- Job: a removable cover in a figure's chest. Behind it lies the control board with its plugs and fuses.
- Opening: 136 mm wide and 170 mm high, with 10 mm corner radii. Its middle is the datum.
- Seats: four flat lugs with M3 threads at x = ±40, 77 mm above and below the middle.
- The chest's outer surface curves past about 16 mm before the upper lugs and 10 mm before the lower ones. The surrounding wall is 3 mm thick.
- A close-fitting jacket lies over it, so nothing may stand out.
- It is taken off with one hex key, from the front, again and again.
- Load: its own weight and the jacket.
- Warm, dry air behind it.
- Two a year.

To vanish under a jacket, the cover must carry on the chest's curve. It is therefore a piece of the same 3 mm shell, cut to the opening less 0.4 mm all round. That gap lets a printed edge drop in without filing. PETG printing gives the double curve with no mould, and the cover stands on its lower edge, so that its outer face needs no supports.

The lugs are flat and lie well behind the surface. Four 11 mm bosses reach back to them, each ending in the lugs' plane, so the screws clamp solid plastic and do not bend the shell.

Each boss has a 3.4 mm hole and, from the front, a 6.5 mm counterbore that stops 3 mm before the seat. The 5.5 mm screw heads sit deep inside, clear of the cloth, and the counterbore guides the key to them. All four screws are alike, so the order does not matter when it goes back on.

The model, in CadQuery:

```python
"""Chest hatch. Unbutton the jacket and undo its four screws: every plug and fuse faces the opening.

It is drawn where it sits in the figure, which faces -y; z is the height over the floor.
The opening's middle is at x = 0, z = 979, and the lugs' faces lie at y = -120."""

from math import cos, exp, hypot, radians, sin
import cadquery as cq

WAIST_Z = 795
SHELL = 3
EASE, WAISTBAND = 1.7, 2.8  # from the jacket's face to the mannequin, and the room for the skirt under it
TRUNK = [(171, 684, -165, 710, 134, 670, 2.5), (160, 725, -147, 741, 122, 725, 2.5), (141, WAIST_Z, -136, WAIST_Z, 103, WAIST_Z, 2.4), (128, 850, -133, 850, 92, 850, 2.35),
         (124, 895, -134, 895, 88, 895, 2.4), (127, 955, -139, 955, 90, 955, 2.65), (133, 1015, -143, 1015, 94, 1015, 2.9), (146, 1070, -133, 1065, 96, 1070, 2.8),
         (163, 1118, -113, 1106, 93, 1120, 2.5), (168, 1153, -96, 1129, 86, 1156, 2.2), (122, 1175, -80, 1144, 75, 1182, 2.05), (62, 1196, -67, 1153, 62, 1203, 2)]
BUST = (70, 1012, 46, 50, 11)  # left and right alike: x, z, half width, half height, how far out


def curve(keys, rows):
    """A function that gives the row at any key, on smooth curves that never overshoot the rows."""
    rates = [[(v - u) / (q - p) for u, v in zip(a, b)] for a, b, p, q in zip(rows, rows[1:], keys, keys[1:])]
    slopes = [rates[0], *([2 * p * q / (p + q) if p * q > 0 else 0 for p, q in zip(a, b)] for a, b in zip(rates, rates[1:])), rates[-1]]

    def row(key):
        key = min(max(key, keys[0]), keys[-1])
        k = min(sum(other <= key for other in keys), len(keys) - 1) - 1
        h = keys[k + 1] - keys[k]
        t = (key - keys[k]) / h
        return [(1 + 2 * t) * (1 - t) ** 2 * a + t * (1 - t) ** 2 * h * p + t * t * (3 - 2 * t) * b + t * t * (t - 1) * h * q for a, b, p, q in zip(rows[k], rows[k + 1], slopes[k], slopes[k + 1])]
    return row


def steps(start, end, count):
    return [start + (end - start) * k / (count - 1) for k in range(count)]


def oval(bearing, n):
    """Across and forward on a unit outline of fullness n; the bearing, in degrees, runs from the front to the left."""
    s, c = sin(radians(bearing)), cos(radians(bearing))
    r = (abs(s) ** n + abs(c) ** n) ** (-1 / n)
    return r * s, r * c


def swell(x, z):
    cx, cz, w, h, out = BUST
    return sum(out * exp(-((x - side * cx) / w) ** 2 - ((z - cz) / h) ** 2) for side in (1, -1))


def inset(grid, depth):
    """The same net of points, moved square to itself; rings run from the front to the left, and follow each other upward."""
    def normal(i, j):
        ring = grid[i]
        a, b = ring[j - 1], ring[(j + 1) % len(ring)]
        return (b - a).cross(grid[min(i + 1, len(grid) - 1)][j] - grid[max(i - 1, 0)][j]).normalized()
    return [[p - normal(i, j) * depth for j, p in enumerate(ring)] for i, ring in enumerate(grid)]


def spline(points, ways, pace):
    return cq.Edge.makeSpline(points, tangents=ways, parameters=[pace * k for k in range(len(points))], scale=False)


def hoop(ring):
    """A closed section through the points, in two halves. They meet smoothly but run at different paces, which keeps a loft from twisting."""
    count, half = len(ring), len(ring) // 2

    def way(k):
        return ((ring[(k + 1) % count] - ring[k - 1]) * 8 - ring[(k + 2) % count] + ring[k - 2]) * (1 / 12)
    return cq.Wire.assembleEdges([spline((ring + ring)[k:k + half + 1], [way(k) * (1 / pace), way((k + half) % count) * (1 / pace)], pace) for k, pace in ((0, 1), (half, 2))])


trunk_keys = [0]
for a, b in zip(TRUNK, TRUNK[1:]):
    trunk_keys.append(trunk_keys[-1] + hypot(b[0] - a[0], b[1] - a[1]))
trunk_row = curve(trunk_keys, TRUNK)


def trunk_point(row, bearing):
    half, z_side, front, z_front, back, z_back, n = row
    u, v = oval(bearing, n)
    x, z = half * u, z_side + ((z_front if v > 0 else z_back) - z_side) * cos(radians(bearing)) ** 2
    return cq.Vector(x, (front + back) / 2 - (back - front) / 2 * v - swell(x, z) * max(v, 0), z)


def trunk_grid(deep):
    """Closed rings from the waist to the neckline, so deep under the jacket's face."""
    keys = steps(trunk_keys[2], trunk_keys[-1], 40)
    face = [[trunk_point(trunk_row(key), b) for b in steps(0, 360, 49)[:-1]] for key in keys]
    grid = [[p + (q - p) * (deep + WAISTBAND * exp(-((p.z - WAIST_Z) / 50) ** 2)) for p, q in zip(*rings)] for rings in zip(face, inset(face, 1))]
    return [[cq.Vector(p.x, p.y, WAIST_Z) for p in grid[0]], *grid[1:]]


def trunk_form(deep):
    """The same as a solid, shut off at the neck."""
    grid = trunk_grid(deep)
    neck = [[cq.Vector(p.x * (1 - t / 3), p.y * (1 - t / 3), p.z + (1215 - p.z) * t) for p in grid[-1]] for t in (0.25, 0.5, 0.75, 1)]
    return cq.Workplane(obj=cq.Solid.makeLoft([hoop(ring) for ring in grid + neck]))


HATCH, HATCH_Z, HATCH_Y, HATCH_GAP, HATCH_FLOOR = (136, 170, 10), 979, -120, 0.4, 3  # in the chest, under the jacket: wide, high, corner; the lugs' faces lie at HATCH_Y
HATCH_SCREWS = [(x, HATCH_Z + up * (HATCH[1] / 2 - 8)) for up in (-1, 1) for x in (-40, 40)]
CLEAR = {1.6: 1.8, 2: 2.4, 2.5: 2.9, 3: 3.4, 4: 4.5, 5: 5.5, 8: 9}


def hatch_prism(less, start=HATCH_Y + 20):
    wide, high, corner = HATCH
    return (cq.Workplane("XZ", origin=(0, start, HATCH_Z))
            .rect(wide - 2 * less, high - 2 * less).extrude(60)
            .edges("|Y").fillet(corner - less))


def pegs(d, start, length):
    """A round bar at each screw, from y = start towards the front."""
    return cq.Workplane("XZ", origin=(0, start, 0)).pushPoints(HATCH_SCREWS).circle(d / 2).extrude(length)


# the lugs end in the middle of the wall
bosses = pegs(11, HATCH_Y, 50).intersect(trunk_form(EASE + SHELL / 2))

hatch = (hatch_prism(HATCH_GAP)
         .intersect(trunk_form(EASE))
         .cut(trunk_form(EASE + SHELL))
         .union(bosses))

for d, start in ((CLEAR[3], 0), (6.5, HATCH_FLOOR)):
    hatch = hatch.cut(pegs(d, HATCH_Y - start, 40))

result = hatch
```
